A camera's lens barrel lies in an open saddle in the housing. Design what holds it down and also guides a cable over it. All heights are from the lens axis.

- Barrel: 20 mm in diameter where it is held. A 22 mm shoulder bears on the saddle's front face and sets the lens's position; nothing else may touch that shoulder.
- Saddle: 12 mm long and 35 mm wide, its top 0.5 mm below the axis. It has two M3 threads, 7.8 mm deep, 14 mm either side of the axis at mid-length.
- Load: the barrel with its lens weighs about 30 g. At 5 g of carriage acceleration that is 0.03 × 5 × 9.81 = 1.5 N. It may not shift.
- Cable: a braided bundle 2.9 mm across passes over the barrel, lengthwise. It comes from a clip 33.5 mm behind the saddle's middle and 15.5 mm to one side, and must stay put once the lid is on.
- Lid: underside 18.1 mm above the axis.
- Stray light must not be reflected towards the optics. Indoors, 10 to 40 °C.
- Yearly need: 1,500.

The clamp must press on the barrel and on nothing else. Its foot therefore stops 0.5 mm above the axis, which leaves a 1 mm gap to the saddle, and the screws' whole pull goes into the barrel. The seat has the barrel's own 20 mm diameter. As it is slightly less than a half circle, the clamp drops on from above.

I make it 11 mm long on the 12 mm saddle. Centred, it stays 0.5 mm clear of the shoulder.

The ears are 9 mm thick. An M3 × 16 screw then reaches 16 − 9 − 1 = 6 mm into the saddle, twice its diameter. The raised back is 21.6 mm wide and passes the 5.5 mm screw heads with 0.45 mm to spare.

That back rises to 0.6 mm under the lid and has a channel 10 mm wide and 3 mm deep. The 2.9 mm bundle lies sunk in it and cannot climb out through 0.6 mm. The width lets it come in at a slant. Under the channel, 4.5 mm of metal remains over the barrel.

It is milled from 6061, the seat with a 20 mm ball mill, and anodised black against stray light.

The model, in build123d:

```python
"""Barrel clamp. z = 0 is its foot, 0.5 mm above the lens axis, which runs along x."""

from build123d import *

SADDLE_W = 35
CLAMP_GAP = 1
CLAMP_Y = 14
CLEAR = {1.8: 2, 2: 2.2, 2.5: 2.7, 3: 3.2}
JOURNAL_D = 20
CLAMP_L, CLAMP_H, CLAMP_EAR, CLAMP_BACK_W, CHANNEL = 11, 17, 9, 21.6, (10, 3)
UP, DOWN = (Align.CENTER, Align.CENTER, Align.MIN), (Align.CENTER, Align.CENTER, Align.MAX)
CUT = Mode.SUBTRACT

with BuildPart() as p:
    Box(CLAMP_L, SADDLE_W, CLAMP_EAR, align=UP)
    Box(CLAMP_L, CLAMP_BACK_W, CLAMP_H, align=UP)
    with GridLocations(0, 2 * CLAMP_Y, 1, 2):
        Hole(CLEAR[3] / 2)
    with Locations((0, 0, -CLAMP_GAP / 2)):
        Cylinder(JOURNAL_D / 2, CLAMP_L, rotation=(0, 90, 0), mode=CUT)
    # The cable lies sunk in this channel, which the lid closes
    with Locations((0, 0, CLAMP_H)):
        Box(CLAMP_L, *CHANNEL, align=DOWN, mode=CUT)

result = p.part
```
